One spar carries the centre wing of a 55 kg drone. From the aircraft's centreline, the fuselage hangs on it at 100 mm each side, the booms at 800 mm, and the outer wings plug in at 826 mm by square joiners, 36 mm outside, that reach 280 mm inward and are held by an M6 bolt from above at 566.5 mm. At 3.8 g the bending moment between the fuselage mounts is about 950 N·m. Ribs, mounts and boom plates slide on from the ends and need a positive stop at 95, 240, 460, 770.5 and 782 mm. The wing has room for 45 mm of height. Sixty a year.

The joiners are square and everything else slides on from the ends, so a constant square tube is the obvious form: 40 mm outside with a 1.8 mm wall. Its 36.4 mm bore guides the joiners with 0.2 mm a side.

The section modulus is 3,350 mm³, so 950 N·m gives 283 MPa. 6061-T6 yields at about 275, while 7075-T6 has roughly 500, and that settles the alloy. The tube weighs 1.3 kg at 1,652 mm long.

I saw it to length and drill it in a jig. The two 6.6 mm bolt holes go through the top wall only, well outboard of the highest moment. For the stops I drill five 3 mm pin holes a side in the rear wall, each 1.5 mm inboard of its station, so that the pin's flank is the stop. They lie at half height, where bending stress is nil, and cost the spar no bending strength.

The part in CadQuery (millimetres):

```python
"""Centre spar."""

import cadquery as cq

SIDES = (1, -1)  # right, left
SEAM = 0.5  # gap between panels that come apart
CLEAR = {2.9: 3.2, 3: 3.4, 4: 4.5, 5: 5.5, 6: 6.6}  # ISO 273 clearance holes
BOOM_X, NACELLE_W = 800, 52
CENTRE_END, OUTER_ROOT = BOOM_X - NACELLE_W / 2 - SEAM, BOOM_X + NACELLE_W / 2 + SEAM  # panel breaks
RIB_T = 3
SPAR = 40
SPAR_WALL = 1.8
JOINER_BOLT = 260
STOP_PIN = 3
CENTRE_RIBS = (240, 460, CENTRE_END - RIB_T)
MOUNT_X = 100
MOUNT_T = 10
SADDLE_W = 30
CHEEK_T = 3

INNER_BOLT = OUTER_ROOT - JOINER_BOLT


def make_square_tube(size, wall, span, bolts, holes=CLEAR[6]):
    """Along X, with bolt holes in its top wall."""
    return (
        cq.Workplane("YZ", origin=(span[0], 0, 0))
        .rect(size, size)
        .rect(size - 2 * wall, size - 2 * wall)
        .extrude(span[1] - span[0])
        .copyWorkplane(cq.Workplane("XY", origin=(0, 0, size / 2)))
        .pushPoints([(x, 0) for x in bolts])
        .hole(holes, wall + 1)
    )


STOP_PINS = [x - STOP_PIN / 2 for x in (MOUNT_X - MOUNT_T / 2, *CENTRE_RIBS, BOOM_X - SADDLE_W / 2 - CHEEK_T)]

spar = (
    make_square_tube(SPAR, SPAR_WALL, (SEAM - OUTER_ROOT, OUTER_ROOT - SEAM), (-INNER_BOLT, INNER_BOLT))
    .copyWorkplane(cq.Workplane("XZ", origin=(0, -SPAR / 2, 0)))
    .pushPoints([(s * x, 0) for s in SIDES for x in STOP_PINS])
    .hole(STOP_PIN, SPAR_WALL)
)

result = spar
```
